A drone's gear wheel drives its propeller through this shaft. Please design it for 400,000 a year.

Take the wheel's outer face as zero and measure toward the propeller:

- 0 to 2.65 mm: acetal wheel, bore 1.96 mm, pressed on.
- 2.7 to 5.7 mm and 17.0 to 20.0 mm: two oil-filled bronze bushes, bore 2.04 mm.
- From 20.45 mm: acetal collar that carries the propeller, bore 1.76 mm, pressed on. Its mouth is flared to 2.2 mm and narrows to the bore within 0.5 mm. Its bore bottoms 27.7 mm from zero, and that sets the end play.

The shaft goes in from the wheel's end, with the wheel already on it, through both bushes; then the collar is pressed on. On the wheel's outer side there is free space.

It turns at up to 6,080 rpm with 7.1 mN m, and the propeller pulls with 0.52 N away from the wheel. Crashes knock the propeller sideways. It may get damp.

The bushes want a hard, smooth journal that does not rust, and crashes want a shaft that stays straight. Hardened 420 stainless steel gives both. Heading from wire suits the quantity and forms the head without cutting. Grinding after hardening finishes only the length that runs in the bushes.

The journal is 2.0 mm, for 0.04 mm of play. The end for the collar steps down to 1.8 mm, so its knurl passes the bushes without scraping them. Torque is no problem there, even in the knurl's grooves, 1.72 mm across: 16 x 7.1 / (3.14 x 1.72³) = 7 MPa. Knurls under wheel and collar bite into the acetal and carry the torque. A smooth shaft would hold by 0.04 mm of squeeze alone, which the spread of moulded bores and the creep of acetal can use up; at the crests it is 0.12 mm. Both knurls are straight, with 20 ridges, rolled before hardening: 2.08 mm over the crests from 0.3 to 2.3 mm, and 1.88 mm from 21.5 to 26.5 mm. The thinner one passes the wheel's bore as well, with 0.08 mm to spare.

The head, 3 mm across and 0.6 mm thick, lies on the wheel's outer face. Lift pulls it against the wheel, so the shaft cannot leave even if the wheel's press fit slackens. The shaft ends at 27.7 mm, with a bevelled tip to start it in bushes and collar.

The model, in CadQuery:

```python
"""Rotor shaft. The wheel's outer face, zero in the brief, lies at z = 8.2 here, and the propeller lies toward -z."""

import math
import cadquery as cq

BEARING_TUBE_END = -11.3
SHAFT_D, SHAFT_END_D, SHAFT_END = 2, 1.8, -19.5
BUSH_FLANGE = 0.5
WHEEL_FACE = 8.2
END_FLOAT = 0.5  # of the rotor between its bushes
COLLAR_START = BEARING_TUBE_END - BUSH_FLANGE - END_FLOAT + 0.05

SHAFT_STEP = COLLAR_START - 0.3
KNURL_H, KNURL_RIDGES = 0.04, 20  # the crests stand so far above the shaft's surface, and the grooves lie as far below it
KNURLS = [(SHAFT_END_D / 2, WHEEL_FACE - 26.5, WHEEL_FACE - 21.5), (SHAFT_D / 2, WHEEL_FACE - 2.3, WHEEL_FACE - 0.3)]  # for collar and wheel: radius, start, end
COLLAR_NECK, WHEEL_NECK = [[(r, start), (r - 0.1, start), (r - 0.1, end), (r, end)] for r, start, end in KNURLS]  # the knurls fill them
SHAFT_PROFILE = [(0, SHAFT_END), (SHAFT_END_D / 2 - 0.2, SHAFT_END), (SHAFT_END_D / 2, SHAFT_END + 0.35), *COLLAR_NECK, (SHAFT_END_D / 2, SHAFT_STEP), (SHAFT_D / 2, COLLAR_START), *WHEEL_NECK, (SHAFT_D / 2, WHEEL_FACE),
                 (1.5, WHEEL_FACE), (1.5, WHEEL_FACE + 0.4), (1.3, WHEEL_FACE + 0.6), (0, WHEEL_FACE + 0.6)]


def make_rotor_shaft():
    """Headed, hardened and ground, with rolled knurls for the gear and the collar; the thinner end passes the bushes."""
    shaft = cq.Workplane("XZ").polyline(SHAFT_PROFILE).close().revolve(360, (0, 0), (0, 1))
    for r, start, end in KNURLS:
        points = []
        for k in range(2 * KNURL_RIDGES):
            radius, angle = r + KNURL_H * (-1) ** k, math.pi * k / KNURL_RIDGES
            points.append((radius * math.cos(angle), radius * math.sin(angle)))
        knurl = cq.Workplane("XY", origin=(0, 0, start)).polyline(points).close().extrude(end - start)
        shaft = shaft.union(knurl)
    return shaft


result = make_rotor_shaft()
```
